Behind the hood hinge of a slide stainer, this cover closes the top of the bay that holds the arm's drive, and it comes off for service. With x from the machine's rear and z from the bench, in mm, it lies on the flange of a hinge beam that slopes down to the front at 12°, its top face at z = 438 where x = 132, and it meets a rear panel whose outer face is at x = 1.5 and whose top edge is at z = 464. The hinge's knuckles, 6 mm thick, are centred at (164, 437), and the cheeks at either side stand 927 mm apart; apart from wiping it sees no load, and 400 are needed a year.

One sheet with one bend is enough here: a sloping top and a flange down the back. It is 1.5 mm aluminium 5052, laser cut, folded, brushed and powder coated, which keeps a cover 926 mm long light to lift off.

The top slopes at 12° so that it lies flat on the beam's flange, where two M3 screws hold it. Its front edge stops 4 mm short of the hinge's knuckles. At each end 0.5 mm is left to the cheeks.

The rear flange is 21 mm high and lies outside the rear panel. It covers the panel's cut top edge by 17 mm, so water splashed or wiped over the back drips outside. Water that lies on the top runs forward to the hinge, so the cover is wiped with a damp cloth, not a wet one. Three M3 screws go in from behind at z = 455. The flange also stiffens the long rear edge between them. Because the top rises towards the rear, the sheet is bent through 102° there, not 90°.

The model, in CadQuery:

```python
"""Top cover."""

import math
import cadquery as cq

PANEL_T = 1.5
LEFT_OUT, RIGHT_OUT = 30, 957
ROOF_LEAN = math.radians(12)
CLEARANCE = 3.4  # M3
SCREW_LONG = 6

roof = cq.Plane(
    origin=(0, 0, 468),
    xDir=(math.cos(ROOF_LEAN), 0, -math.sin(ROOF_LEAN)),
    normal=(math.sin(ROOF_LEAN), 0, math.cos(ROOF_LEAN)),
)


def flat(x, z):
    """A point of the slanted roof, as a corner in side view."""
    point = roof.toWorldCoords((x, 0, z))
    return point.x, point.z


start, end = LEFT_OUT + 0.5, RIGHT_OUT - 0.5
middle = (start + end) / 2
outer_bend = (0, 468)
inner_bend = (
    PANEL_T,
    468 - PANEL_T * math.tan(ROOF_LEAN) - PANEL_T / math.cos(ROOF_LEAN),
)

# folded sheet
cover = (
    cq.Workplane("XZ", origin=(0, start, 0))
    .polyline([
        flat(161, 0),
        outer_bend,
        (0, 447),
        (PANEL_T, 447),
        inner_bend,
        flat(161, -PANEL_T),
    ])
    .close()
    .extrude(start - end)
)
for (x, z), r in ((inner_bend, PANEL_T), (outer_bend, 2 * PANEL_T)):
    cover = cover.edges(cq.selectors.NearestToPointSelector((x, middle, z))).fillet(r)

# roof screws
cover = (
    cover.copyWorkplane(cq.Workplane(roof))
    .pushPoints([(148, y) for y in (60, 925)])
    .hole(CLEARANCE)
)

# roof rear screws
cover = (
    cover.copyWorkplane(cq.Workplane("YZ"))
    .pushPoints([(y, 455) for y in (90, 500, 900)])
    .circle(CLEARANCE / 2)
    .cutBlind(SCREW_LONG)
)

result = cover
```
